A lunar lander of 1,283 kg stands on its launcher through this ring, and one is needed a year. Above it is a cone of 4 mm aluminium, whose lower edge has an outside radius of 623 mm, and eight upright ribs, 8 mm thick, that land between radii of 570 and 619 mm and bring down the tanks' load, 800 kg of it propellant. The separation plane lies 30 mm below that edge. There the clamp band needs a flange of 1,215 mm diameter with a 5.72 mm edge and a 15 degree ramp, and a centring bore of 1,184.3 mm, 5.8 mm deep. A heat shield of 587 mm radius hangs from 16 M5 screws at 579 mm radius, where four M10 separation switches also sit. Four M6 screws at 614 mm hold handling plates. Launch brings 6 g down and 2 g across, acting about 0.8 m above the band.

Launch puts 75 kN down through the ring, and the side load adds a moment of 20 kN m. Together they give about 38 N per mm of circumference, or a mean of 5 MPa in an 8 mm neck. The peaks are higher. The ribs bring in the propellant's share, up to 11 kN each, which spreads over some 24 mm of neck and makes 58 MPa. Between them the cone's wall brings the rest, 14 N per mm, but 28 mm outside the neck. That bends the neck by 400 N mm per mm, and makes about 40 MPa with the thrust. Welded 6061 yields at about 105 MPa, so strength is enough; a true shape for the band is harder.

I use an extruded 6061 section rolled into a hoop, since a ring milled from plate would waste nearly all of it. The neck stands at radii of 589 to 597 mm, directly under the ribs. An 8 mm flange above it reaches in to 570 mm for the shield and switches, and out to 624 mm to meet the cone. Its thickness gives the M10 switches five turns of thread.

Rolling and welding both distort a hoop. The section therefore carries spare metal on the band's face, rim, ramp and bore, which are cut in one set-up after the ring is welded to the cone.

The part in FreeCAD (millimetres):

```python
"""Launcher ring. The launcher's band grips the wedge and lets it go; its springs push on the face below."""

import math
import FreeCAD as App
import Part
from FreeCAD import Vector

sin = lambda degrees: math.sin(math.radians(degrees))
cos = lambda degrees: math.cos(math.radians(degrees))
tan = lambda degrees: math.tan(math.radians(degrees))
SIDES = (1, -1)
RING_IN, RING_OUT, RING_T, RING_H, RING_NECK = 570, 624, 8, 30, (589, 597)
BAND_D, BAND_EDGE, BAND_RAMP, BAND_PILOT = 1215, 5.72, 15, (1184.3, 5.8)  # wedge flange and centring bore of the 1194 clamp-band interface
RIM_R = 579
RIM_SCREWS = 16
SWITCH_ANGLE = 112.5
TAB_R = 614
TAB_ANGLES = (15, 22.5)


def ring_of(radius, count, start=0, z=0):
    return [Vector(radius * cos(start + 360 * k / count), radius * sin(start + 360 * k / count), z) for k in range(count)]


RIM_HOLES = ring_of(RIM_R, RIM_SCREWS, 180 / RIM_SCREWS)
SWITCHES = ring_of(RIM_R, 4, SWITCH_ANGLE)
TAB_HOLES = [(TAB_R * cos(a), TAB_R * sin(a)) for a in TAB_ANGLES]


def tap(shape, places, d, depth):
    """Taps the shape right through."""
    return shape.cut([Part.makeCylinder(d / 2, depth + 2.5, p + Vector(0, 0, -depth - 1)) for p in places])


def half_section(points):
    """Radius and height, to be revolved about z."""
    return Part.Face(Part.makePolygon([Vector(r, 0, z) for r, z in [*points, points[0]]]))


def ring_section():
    """Flange, neck and the clamp band's wedge."""
    (inner, outer), edge, pilot = RING_NECK, BAND_D / 2, BAND_PILOT[0] / 2
    ramp = lambda r: BAND_EDGE - RING_H + (BAND_D / 2 - r) * tan(BAND_RAMP)
    return [(RING_IN, 0), (RING_IN, -RING_T), (inner, -RING_T), (inner, BAND_PILOT[1] - RING_H), (pilot, BAND_PILOT[1] - RING_H), (pilot, -RING_H),
            (edge, -RING_H), (edge, ramp(edge)), (outer, ramp(outer)), (outer, -RING_T), (RING_OUT, -RING_T), (RING_OUT, 0)]


part = half_section(ring_section()).revolve(Vector(0, 0, 0), Vector(0, 0, 1), 360)
part = tap(part, RIM_HOLES, 5, RING_T)
part = tap(part, SWITCHES, 10, RING_T)
part = tap(part, [Vector(side * x, y, 0) for side in SIDES for x, y in TAB_HOLES], 6, RING_T)

result = part
Part.show(result)
```
